- Turns behind a cabinet's right front stile to pull the door onto its foam seal and hold it.
- Datum: the spindle axis, seen from the front, and the stile's rear face.
- Spindle: 6 mm tail with flats 5 mm apart, facing left and right when shut. Its shoulder lies level with the stile's rear face.
- Motion: 90 degrees, from pointing up (open) to pointing right (shut).
- Stile: flat from 31 mm right of the axis; side wall at 47.5 mm. The door opening ends at 28 mm, and the open cam must pass through it.
- Travel: the foam is squeezed 1.6 mm.
- Load: the foam pushes back with about 55 N (estimate, to be tested) at 182 mm from the hinge. The cam holds at 346 mm: 55 x 182/346 = 29 N.
- The knob may need 1 N m at most.
- 500 a year.

The cam needs a long reach when shut, a narrow body when open and a ramp between the two. It is laser cut from 4 mm 304 stainless, which needs no paint where it rubs. The ramp is then ground and the part tumbled.

It reaches 42 mm from the axis, 11 mm onto the stile's flat and 5.5 mm short of the wall. Its 18 mm width takes up only 9 mm beside the axis when open, well inside the 28 mm.

The leading corner is cut at 45 degrees and ground to a 20 degree ramp. That rises from a 1 mm land to full thickness, 3 mm of draw for 1.6 mm of squeeze. With 0.2 friction (11 degrees) the turn takes at most 29 x tan 31° x 35 mm = 0.6 N m, before washer friction. Past the ramp, a flat area bears on the stile, so the foam can't turn the cam back.

Bending at the spindle hole is 29 x 35/(11.8 x 4²/6) = 32 MPa.

CAD program (FreeCAD, mm):

```python
"""Latch cam, drawn shut and seen from the front: X right, Y up, Z towards the viewer.

The spindle axis is at X = Y = 0. Z = 0 is the cam's rear face; the stile's rear face lies at Z = CAM_T.
"""

import FreeCAD as App
import Part
from FreeCAD import Vector

W = 356
TAIL_D = 6
TAIL_FLATS = 5
CAM_L, CAM_R, CAM_T, RAMP_ANGLE, RAMP_LAND = 42, 9, 4, 20, 1
RAMP = [Vector(CAM_L - CAM_R, -CAM_R, 0), Vector(CAM_L, 0, 0)]  # the edge that meets the stile first
Z = Vector(0, 0, 1)


def cam_blank():
    start, end = Vector(0, -CAM_R, 0), Vector(0, CAM_R, 0)
    sides = Part.makePolygon([start, *RAMP, Vector(CAM_L, CAM_R, 0), end])
    nose = Part.Arc(end, Vector(-CAM_R, 0, 0), start).toShape()
    blank = Part.Face(Part.Wire(sides.Edges + [nose])).extrude(Z * CAM_T)
    corners = [
        e for e in blank.Edges
        if e.CenterOfMass.x > CAM_L - 0.01 and abs(e.CenterOfMass.z - CAM_T / 2) < 0.01
    ]
    blank = blank.makeFillet(3, corners)

    flats = TAIL_FLATS + 0.2
    tail = Part.makeCylinder(TAIL_D / 2 + 0.1, CAM_T)
    tail = tail.common(Part.makeBox(flats, W, CAM_T, Vector(-flats / 2, -W / 2, 0)))
    return blank.cut(tail)


edge = RAMP[1] - RAMP[0]
ramp = App.Placement(RAMP[0] + Z * RAMP_LAND, App.Rotation(edge, Z.cross(edge), Z, "ZXY"))
tilt = App.Placement(Vector(0, 0, 0), App.Rotation(Vector(1, 0, 0), RAMP_ANGLE))
above = Part.makeBox(2 * CAM_L, 2 * CAM_L, CAM_L, Vector(-CAM_L, -CAM_L, 0))
above = above.transformed((ramp * tilt).toMatrix())

result = cam_blank().cut(above)  # draws the door onto its seal
Part.show(result)
```
